- Drives and steers a floating pool robot, one on each side, turning both ways at 100 rpm.
- Datum: the shaft's axis, and the inner face of the hull's wall, from which lengths run outward.
- Shaft: 6 mm, with two flats 4.5 mm apart from 8.5 mm to its end at 18 mm. M3 thread in the end.
- The drive's nose, 20 mm across, ends at 7.5 mm. A shaft seal sits in its mouth, and hair must not reach it.
- Room: radius 44 mm. The hull's wall ends at 2.5 mm; higher than 23 mm above the axis the body reaches out to 8.4 mm. A bumper begins at 64 mm.
- Still water lies 7 mm below the axis. Thrust should be even.
- Torque: 0.09 N m running, 0.25 N m in a jam.
- Chlorine, sun, knocks from twigs. 60,000 a year.

PP shrugs off chlorine and gives when a twig jams, so the wheel is one PP moulding. Plain PP turns brittle in the sun, so the grade must be UV-stabilised. Seven blades of 38.8 mm radius stand 51 degrees apart. The wet arc is 2 x acos(7 / 38.8) = 159 degrees, so about three blades always push. They run from 11.4 to 62.5 mm, some 3 mm clear of the body, with 8 mm corners that don't snag.

The mould opens along the axis. Each blade is 2.6 mm thick at the parting, 19.4 mm out, and thins both ways.

The hub slips over the shaft's flats. In a jam they carry about 250 / 2.6 = 96 N on each side, over 18 mm², or 5 MPa. The shaft stands 0.15 mm proud of the hub's floor, so the end screw clamps its washer on steel and PP can't creep loose. Inboard, the hub becomes a shroud that overlaps the drive's nose by 1.5 mm and keeps hair from the seal.

The model, in CadQuery:

```python
"""Paddle."""

import cadquery as cq

SHAFT_D = 6
SHAFT_END = 18
SHAFT_FLAT = 2.25
FLAT_FROM = 8.5
BLADES, PADDLE_R, BLADE_SPAN, BLADE_CORNER = 7, 38.8, (11.4, 62.5), 8
HUB_WEB, HUB_PLAY = 2.4, 0.15  # the shaft's end stands proud of the hub by its play, so that the screw clamps steel only


def turned(points):
    """A body of revolution about z from (radius, z)."""
    return cq.Workplane("XZ").polyline(points).close().revolve(360, (0, 0, 0), (0, 1, 0))


def two_flats(d, flat, start, end):
    """A round with flats toward +y and -y."""
    flats = cq.Workplane("XY", origin=(0, 0, start)).rect(2 * d, 2 * flat).extrude(end - start)
    return cq.Workplane("XY", origin=(0, 0, start)).circle(d / 2).extrude(end - start).intersect(flats)


(inner, outer), floor = BLADE_SPAN, SHAFT_END - HUB_PLAY
widest, mouth = inner + BLADE_CORNER, FLAT_FROM + 0.1

blade = (
    cq.Workplane("XZ")
    .polyline([(11, inner), (PADDLE_R - 0.1, inner), (PADDLE_R, widest), (PADDLE_R - 0.5, outer), (10.6, outer)])
    .close()
    .extrude(2, both=True)
    .edges("|Y")
    .edges(cq.selectors.NearestToPointSelector((PADDLE_R - 0.1, 0, inner)))
    .fillet(BLADE_CORNER - 0.2)
    .edges("|Y")
    .edges(cq.selectors.NearestToPointSelector((PADDLE_R - 0.5, 0, outer)))
    .fillet(BLADE_CORNER)
)
blade = blade.intersect(
    cq.Workplane("YZ")
    .polyline([(-1.2, inner - 1), (1.2, inner - 1), (1.3, widest), (0.85, outer + 1), (-0.85, outer + 1), (-1.3, widest)])
    .close()
    .extrude(50)
)

# the hub: a shroud over the drive's nose, the shaft's socket, and a well for the screw
paddle = turned([(0, 6), (12, 6), (12.2, widest), (11.6, outer), (0, outer)])
for k in range(BLADES):
    paddle = paddle.union(blade.rotate((0, 0, 0), (0, 0, 1), -90 + k * 360 / BLADES))
paddle = (
    paddle
    .cut(turned([(10.6, 5), (10.3, floor - HUB_WEB), (5.4, floor - HUB_WEB), (5.2, mouth), (0, mouth), (0, 5)]))
    .cut(turned([(0, floor), (9.2, floor), (9.7, outer), (0, outer)]))
    .cut(two_flats(SHAFT_D + 0.1, SHAFT_FLAT + 0.05, 8, floor + 1))
    .cut(turned([(0, mouth), (3.4, mouth), (2.2, mouth + 0.6), (0, mouth + 0.6)]))
)

result = paddle
```
